- Fourteen of these stand round a ring at mid-height of a lamp tower; 3,500 a year.
- Each holds the tips of two UV-C lamps, one from below and one from above, and comes off from outside to free them.
- Datum: the tower's axis and the ring's mid-height. The ring has a 135.5 mm outer radius, is 30 mm high and has a pair of M3 threads for each block, 26 mm apart at mid-height. The screws are 30 mm long.
- The lamps' centre lines lie at radius 146 mm. The tips end 6 mm above and below mid-height.
- Each tip wears a soft oval liner, 41 x 20.5 mm and 12 mm long, with its long side along the ring. The tip goes 9 mm into it.
- Washers between some of the blocks limit the width to 48 mm.
- Whatever stands outside the lamps throws a shadow.
- Full UV-C, warm glass, and a hand push of 100 N.

The same curved-back block is needed 3,500 times a year, which pays for an extrusion die. The 6063 profile brings the 135.5 mm saddle and the outer face, so each block only needs sawing, facing, two pockets and two holes. Anodising stands up to the light.

To keep the shadow short, the block is no higher than the ring, 30 mm. That divides into a 12 mm pocket at each end for the liners and a 6 mm web between them. The tips stop 3 mm from the web, so the lamps can grow. The web also carries the two 3.4 mm screw holes, which thus miss both pockets.

The pockets are open toward the ring, which closes them. A technician can therefore pull the block straight outward without lifting a lamp. At 45 mm wide it clears the washers and leaves about 2 mm of wall beside the pockets, with 3.7 mm in front.

The model, in build123d:

```python
"""Holder block."""

import math
from build123d import *

LAMP_R = 146
TUBE_D = 17.5
TUBE_PITCH = 20.5
RING_R = 135.5
RING_H = 30
BLOCK_FACE, BLOCK_W, BLOCK_H, BLOCK_WEB, BLOCK_SCREW = 160, 45, RING_H, 6, 13  # the ring closes the pockets over their whole depth
LINER_WALL = 1.5
LINER_H = (BLOCK_H - BLOCK_WEB) / 2
POCKET_R = TUBE_D / 2 + LINER_WALL + 0.05
CLEAR = {3: 3.4, 4: 4.5, 5: 5.5, 6: 6.6, 8: 9}  # clearance holes


def polar(r, angle, z=0, side=0):
    c, s = math.cos(math.radians(angle)), math.sin(math.radians(angle))
    return (r * c - side * s, r * s + side * c, z)


def radial(r, angle, z=0, side=0):
    """A place on a cylinder about Z, its own z pointing outward and its y upward."""
    return Plane(polar(r, angle, z, side), x_dir=polar(1, angle + 90), z_dir=polar(1, angle)).location


def saddle_section(seat_r, face, width, corner):
    """An extruded section that sits on a ring; its outer face lies on x = 0."""
    with BuildSketch() as section:
        Rectangle(face - seat_r + 5, width, align=(Align.MAX, Align.CENTER))
        fillet(section.vertices().group_by(Axis.X)[-1], corner)
        with Locations(Pos(-face, 0) * Rot(0, 0, 180)):
            Circle(seat_r, mode=Mode.SUBTRACT)
    return section.sketch


def block_section():
    return saddle_section(RING_R, BLOCK_FACE, BLOCK_W, 1)


with BuildPart() as block:
    extrude(block_section(), amount=BLOCK_H / 2, both=True)
    with BuildSketch(Plane.XY.offset(BLOCK_WEB / 2), Plane.XY.offset(-BLOCK_H / 2)):  # a pocket for each lamp tip, open to the ring
        with Locations((LAMP_R + POCKET_R - BLOCK_FACE, 0)):
            RectangleRounded(4 * POCKET_R, TUBE_PITCH + 2 * POCKET_R, POCKET_R, align=(Align.MAX, Align.CENTER))
    extrude(amount=LINER_H, mode=Mode.SUBTRACT)
    with Locations(*[radial(0, 0, 0, s * BLOCK_SCREW) for s in (-1, 1)]):
        Hole(CLEAR[3] / 2)

result = block.part
```
